- The handle of a plug-in transceiver: one finger swings it out by 90°, which releases the latch, and then pulls the module out with up to 12.5 N.
- Positions in mm from the stop plane, centre line and belly; the module lies belly up.
- It turns in two slots, 1.0 wide, 3.2 to 5.1 off centre; axis 5.3 ahead, 0.55 below.
- When open, its middle must have lifted the latch lever by 1.0 and rest against a stop block 2.7 wide, whose front is 4.85 ahead.
- Shut, it folds round a nose 13.7 wide, whose front is 7.4 ahead and whose underside reaches 9.45 below. It may stand 10 ahead at most.
- It clicks behind a nub of radius 0.6 at 4.4 ahead and 9.3 below, 4.5 to 5.45 off centre on one side.
- A plastic grip, 2.2 in diameter and 8.4 long, goes on the bar under the nose, whose underside is 8.9 below there.
- Opening force under 10 N; 200,000 a year.

A single wire can be axle, crank, legs and handle at once, so nothing has to be joined. It is 301 spring wire, 0.9 in diameter, bent on a CNC former with one radius of 1.0 throughout.

The middle of the axle is cranked by 1.0, which is the lift that the lever needs. Shut, the crank points forward; after 90° it points up and rests against the stop block. The legs are 12.7 apart, so the wire measures 13.6 over all and stays within the nose's width. They lie against the nose's front and reach 8.3 ahead of the stop.

The two ends meet under the nose with a gap of 1.4, where the grip joins them. The bar springs over the nub to shut, for which I estimate 5 N. In a straight pull of 12.5 N the grip lies 3.95 out of line with the legs. That bends each leg with 6.25 x 3.95 = 25 N·mm, or about 345 MPa, which spring wire stands. The weak direction is across the open handle, where I estimate that about 11 N bends the wire.

CAD program (OpenSCAD, mm):

```openscad
// Bail, shut and belly up. Its origin is on the axle's axis at the centre line, with x to the rear.
// The constants count x from the stop plane, and z from 11.2 below the belly.

$fn = 96;

NOSE_X = -7.4;
NOSE_TOP = 10.2;
WIRE = 0.9;
WIRE_R = 1.0;
AXLE_X = -5.3;
AXLE_Z = NOSE_TOP + WIRE / 2;
BAIL_W = 12.7;
LEG_X = NOSE_X - WIRE / 2;
KNEE_Z = 1.4;
GRIP_X = -3.9;
GRIP_D = 2.2;
WIRE_GAP = 1.4;
GRIP_Z = GRIP_D / 2;
THROW = 1.0;
CRANK_W = 3.5;
CRANK_ANGLE = 45;

function unit(v) = v / norm(v);

// Half an outline, and its mirror image across the centre line.
function both(half) = concat(
    half,
    [for (i = [len(half) - 1 : -1 : 0]) [half[i].x, -half[i].y, half[i].z]]
);

// The rounded corner b between a and c, as pairs of a point and the wire's direction there.
function bend(a, b, c, radius) =
    let (
        along = unit(b - a),
        away = unit(c - b),
        turn = acos(along * away),
        start = b - along * radius * tan(turn / 2),
        centre = b + unit(away - along) * radius / cos(turn / 2),
        out = (start - centre) / radius,
        steps = ceil($fn * turn / 360)
    )
    [for (i = [0 : steps])
        let (t = turn * i / steps)
        [centre + radius * (out * cos(t) + along * sin(t)),
         along * cos(t) - out * sin(t)]];

// A circle of points around the wire. No part of the wire may run parallel to side.
function ring(point, direction, r, side = [0, 1, 1]) =
    let (u = unit(cross(side, direction)), v = cross(direction, u))
    [for (j = [0 : $fn - 1])
        let (t = 360 * j / $fn)
        point + r * (u * cos(t) + v * sin(t))];

module wire(corners, d, radius) {
    last = len(corners) - 1;
    path = [
        [corners[0], unit(corners[1] - corners[0])],
        for (i = [1 : last - 1])
            each bend(corners[i - 1], corners[i], corners[i + 1], radius),
        [corners[last], unit(corners[last] - corners[last - 1])]
    ];
    n = len(path);

    polyhedron(
        points = [for (p = path) each ring(p[0], p[1], d / 2)],
        faces = [
            [for (j = [0 : $fn - 1]) j],
            for (i = [0 : n - 2], j = [0 : $fn - 1])
                let (k = (j + 1) % $fn, near = i * $fn, far = near + $fn)
                each [[near + j, far + j, far + k],
                      [near + j, far + k, near + k]],
            [for (j = [$fn - 1 : -1 : 0]) (n - 1) * $fn + j]
        ],
        convexity = 6
    );
}

// The wire's corners about the axle, from one end in the grip round to the other.
function bail_corners() =
    let (leg = LEG_X - AXLE_X, bar = GRIP_X - AXLE_X, low = GRIP_Z - AXLE_Z)
    both([
        [bar, WIRE_GAP / 2, low],
        [bar, BAIL_W / 2, low],
        [leg, BAIL_W / 2, KNEE_Z - AXLE_Z],
        [leg, BAIL_W / 2, 0],
        [0, BAIL_W / 2, 0],
        [0, CRANK_W / 2 + THROW / tan(CRANK_ANGLE), 0],
        [-THROW, CRANK_W / 2, 0]
    ]);

wire(bail_corners(), WIRE, WIRE_R);
```
